- Carries 63 A continuously from two flexible braids to the load terminal of a transfer switch.
- Datum: the terminal screw's axis; inward is toward the contacts.
- Braids: each 4.6 mm wide, side by side with 2.5 mm between, 11.7 mm over both. Their ends lie 7.1 mm inward, and they leave past 14 mm.
- Terminal: an M5 screw at 2 N m presses on the front face, and the wire on the back. The cage round the bar is 8.8 mm wide inside, 8.6 mm long, with 2.4 mm for the bar's thickness.
- Case: a rib from 5.0 to 6.5 mm inward has a slot 8.2 x 2.2 mm. The end wall starts 5.0 mm outward, with a pocket 6.6 mm wide and 1.0 mm deep. A ledge stands 14.2 mm inward.
- Indoors, up to 40 °C round the switch. 200,000 a year.

A flat conductor with a clamp at one end and welds at the other suits blanking from copper strip. ETP copper conducts well and welds to the braid.

- Thickness is 2 mm, which passes the 2.2 mm slot and the cage.
- The inner end is 12 mm wide, so both braids land fully on it: 63 / (12 x 2) = 2.6 A/mm².
- From 6.6 mm inward the bar narrows to an 8 mm tongue, which passes the rib and leaves the cage 0.4 mm on each side. This is the smallest section that carries current: 63 / 16 = 3.9 A/mm².
- Past the cage, a 6.4 mm tab enters the pocket in the end wall. It carries no current; it only locates the bar.
- The inner end stops 0.1 mm short of the ledge. With the shoulders at the rib and the end wall, that fixes the bar lengthwise without a screw.

CAD program (FreeCAD, mm):

```python
"""Load bar. The terminal screw's axis is at y = 41.1, and y runs outward; the back face, on which the wire presses, is at z = 0."""

import FreeCAD as App
import Part
from FreeCAD import Vector

WALL = 1.7
RIB = 1.5
END = 47.8
FACE = 58.4
BAR_T, BAR_TONGUE, BAR_TAB, LOAD_W, LOAD_END = 2, 8, 6.4, 12, 27
BAR_DEPTH, POCKET, TAB_SKIN = 16.8, 5, 0.7
SOURCE_1 = (FACE - BAR_DEPTH, 41.1, 1)


def mirrored(half):
    """A whole outline from its right half, which runs upward."""
    return half + [(-c[0], *c[1:]) for c in reversed(half) if c[0]]


def bar_outline(width, foot, screw, shoulder, end):
    """A terminal bar: its tongue passes a rib and the cage, and its tab lies in the wall."""
    rib = screw - POCKET - RIB - 0.1
    return mirrored([(width / 2, foot, 1), (width / 2, rib), (BAR_TONGUE / 2, rib), (BAR_TONGUE / 2, shoulder), (BAR_TAB / 2, shoulder), (BAR_TAB / 2, end, 0.5)])


LOAD_BAR = bar_outline(LOAD_W, LOAD_END, SOURCE_1[1], END - WALL - 0.1, END - TAB_SKIN - 0.1)

points = [Vector(c[0], c[1], 0) for c in LOAD_BAR]
piece = Part.Face(Part.makePolygon(points + points[:1])).extrude(Vector(0, 0, BAR_T))

for x, y, radius in [c for c in LOAD_BAR if len(c) == 3]:
    middle = Vector(x, y, BAR_T / 2)
    piece = piece.makeFillet(radius, [e for e in piece.Edges if e.CenterOfMass.distanceToPoint(middle) < 1e-4])

result = piece
Part.show(result)
```
